- Corner piece of a clip-together robot kit. Four hold the eyes to the head; two sit on the hands, one carrying a 10 g sensor.
- Datum: where the middle lines of the two legs cross; long leg along x, short leg along y.
- Short leg: 4 mm split pins along x at y 6 and 12. The head lies against the plane x 3, a wrist against x -3.
- Long leg: 4 mm pins along y at x 6, 12 and 18. An eye or the sensor lies against the plane y -3; the head's front is at y 3.
- Each pin has a 4.8 mm collar reaching 0.6 into either piece, and a 4.6 mm barb that opens 5.15 from the joint plane.
- Worst load: a child pulling an eye off, 19 N along y at x 18.
- Moulds have straight slides only.
- 360,000 a year.

Pins may come from either side of each leg, so both sides need room for a collar or a barb. On the outside that is a 5 mm step in each hole. On the inside no straight slide could form a step, so I set the whole face back to 2.15 mm and leave 1 mm ridges between the holes, which keep the neighbour at its distance.

The legs are thus 5.1 mm thick and 5.9 wide. The weakest place is the short leg's first hole: at worst 19 N x 18 mm on about 6.1 mm³ of section modulus is 56 MPa. ABS bears about 40 MPa, so in ABS the bracket is overloaded by 40%, and a child can't be relied on to hold it while pulling. I therefore chose nylon with 30% glass fibre (PA66-GF30), which bears over 100 MPa even when moist. Where two flows meet behind a hole it bears only about half of that, so the mould has one gate, in the long leg between two holes: the seams then run along the legs, and none crosses the weakest place. Glass wears a mould, so at 360,000 a year its cavities and slides are of hardened steel. Pulling an eye off is still to be tested.

The corner is cored from both faces down to a 1.2 mm web, to avoid a thick lump that sinks, and its outer edge is rounded by 2 mm. One slide forms the holes of each leg.

The model, in CadQuery:

```python
"""Angle bracket. Three holes in the long leg, two in the short one. Ridges stand in for the inner steps, which no slide can reach."""

import cadquery as cq

GRID = 6
EASE = 0.05  # each face lies this far inside its grid plane
BEAM = GRID - 2 * EASE
HALF = BEAM / 2
HOLE, STEP, STEP_DEEP, STEP_SLOPE = 4, 5, 0.8, 0.2  # pin hole with a step at its outer end
SEAT = EASE + STEP_DEEP  # from the grid plane to a step's floor
DIMPLE, DIMPLE_AT, DIMPLE_DEEP = 1, 1.7, 1.8  # coring between a beam's holes
CUBE = 3 * GRID

# The kit's pin hole, along y from the grid plane at y = -GRID / 2
pin_hole = (
    cq.Workplane("XY", origin=(0, -GRID / 2, 0))
    .polyline([(0, 0), (STEP / 2, 0), (STEP / 2, SEAT - STEP_SLOPE), (HOLE / 2, SEAT), (HOLE / 2, GRID), (0, GRID)])
    .close()
    .revolve(360, (0, 0), (0, 1))
)

inner = GRID / 2 - SEAT
long_leg = cq.Workplane("XZ", origin=(0, -HALF, 0))
short_leg = cq.Workplane("YZ", origin=(-HALF, 0, 0))

# of PA66-GF30: a pull on an eye overloads ABS at the short leg's first hole
bracket = (
    cq.Workplane("XY")
    .polyline([(-HALF, -HALF), (CUBE, -HALF), (CUBE, inner), (inner, inner), (inner, 2 * GRID), (-HALF, 2 * GRID)])
    .close()
    .extrude(HALF, both=True)
    .edges("|Z and <X and <Y")
    .fillet(2)
)

# Rounded leg ends
bracket = bracket.union(long_leg.moveTo(CUBE, 0).circle(BEAM / 2).extrude(-(HALF + inner)))
bracket = bracket.union(short_leg.moveTo(2 * GRID, 0).circle(BEAM / 2).extrude(HALF + inner))

# Ridges
for along in (1.5 * GRID, 2.5 * GRID):
    bracket = bracket.union(cq.Workplane("XY").moveTo(along, HALF / 2).rect(1, HALF).extrude(HALF, both=True))
bracket = bracket.union(cq.Workplane("XY").moveTo(HALF / 2, 1.5 * GRID).rect(HALF, 1).extrude(HALF, both=True))
bracket = bracket.union(cq.Workplane("XY").moveTo(HALF / 2, HALF / 2).rect(HALF, HALF).extrude(HALF, both=True))

# Pin holes
for k in (1, 2, 3):
    bracket = bracket.cut(pin_hole.translate((k * GRID, 0, 0)))
for k in (1, 2):
    bracket = bracket.cut(pin_hole.rotate((0, 0, 0), (0, 0, 1), -90).translate((0, k * GRID, 0)))

# Corner pockets
for side in (-1, 1):
    pocket = (
        cq.Workplane("XY", origin=(0.2, 0.2, side * 0.6))
        .rect(3.6, 3.6)
        .extrude(side * (HALF - 0.6))
        .edges("|Z")
        .fillet(0.4)
    )
    bracket = bracket.cut(pocket)

# Dimples
bracket = bracket.cut(
    long_leg.pushPoints([(x * GRID, z) for x in (1.5, 2.5) for z in (-DIMPLE_AT, DIMPLE_AT)])
    .circle(DIMPLE / 2)
    .extrude(-DIMPLE_DEEP)
)
bracket = bracket.cut(
    short_leg.pushPoints([(1.5 * GRID, z) for z in (-DIMPLE_AT, DIMPLE_AT)])
    .circle(DIMPLE / 2)
    .extrude(DIMPLE_DEEP)
)

result = bracket
```
